A shaft turns the two cranks that bend a toy car's body, at 30 rpm. 100,000 are needed a year.

All distances are from the shaft's middle.

- A crank is pressed on each end. Its bore runs from 20.4 mm to a floor at 27 mm and will be moulded to the shaft's section.
- Each crank's hub runs in a bearing at 22 mm.
- Between the cranks sit a gear that is free on the shaft, with a round 6 mm bore, and a clutch dog that must slide on and turn with it.
- A 26 N spring presses the gear on the dog. Two DIN 6799 size 4 clips, one behind the dog and one behind the spring, take the thrust; their inner faces stand at 17 mm on each side.
- Torque: up to 0.2 N m.
- When a child leans on the car, each crank is pushed sideways with 130 N, 7.5 mm outside its bearing.
- Greased, indoors and on dry paving.

Every piece but the gear must turn with the shaft, so I start from drawn hexagon bar, 5 mm across flats. It keys cranks and dog with no milling, and its 5.8 mm corners still pass the gear's 6 mm bore.

The bar is cut to 54 mm, which reaches the floor of both crank bores. Two grooves, 4 mm in diameter and 0.75 mm wide, take the clips. They are the weakest sections. The lean bends them with 130 × 7.5 = 975 N mm, or 155 MPa, and 0.2 N m adds 16 MPa of shear. Plastic would fail there; free-cutting steel carries it and turns quickly.

Both ends have the same 45° chamfer, starting at 4.4 mm, to lead into the pressed bores. The grooves are symmetrical too, so the shaft cannot be fitted the wrong way round. Tumbling takes off the burrs, and zinc plating keeps rust away.

CAD program (CadQuery, mm):

```python
"""Twist shaft. Z runs along it from one end; its middle, from which the brief counts, is at Z = 27."""

import math

import cadquery as cq

HEX = 5                                      # across the shaft's flats
AXLE_NOSE = 4.4
GROOVE_D = 4
GROOVE_W = 0.75
TWIST_BEARING_X = 22
CLUTCH_CLIP_X = 17
TWIST_SHAFT_L = 2 * (TWIST_BEARING_X + 5)


def hex_bar(length):
    return cq.Workplane("XY").polygon(6, HEX / math.cos(math.pi / 6)).extrude(length)


def clip_groove(z):
    return cq.Workplane("XY", origin=(0, 0, z)).circle(HEX).circle(GROOVE_D / 2).extrude(GROOVE_W)


def end_chamfer(z, d, way):
    """What is turned off a bar's end at z; the bar runs on along way."""
    return (
        cq.Workplane("XZ")
        .polyline([(d / 2, z), (HEX, z), (HEX, z + way * (HEX - d / 2))])
        .close()
        .revolve(360, (0, 0, 0), (0, 1, 0))
    )


shaft = hex_bar(TWIST_SHAFT_L)
for x in (CLUTCH_CLIP_X, -CLUTCH_CLIP_X - GROOVE_W):
    shaft = shaft.cut(clip_groove(TWIST_SHAFT_L / 2 + x))
shaft = shaft.cut(end_chamfer(0, AXLE_NOSE, 1)).cut(end_chamfer(TWIST_SHAFT_L, AXLE_NOSE, -1))

result = shaft
```
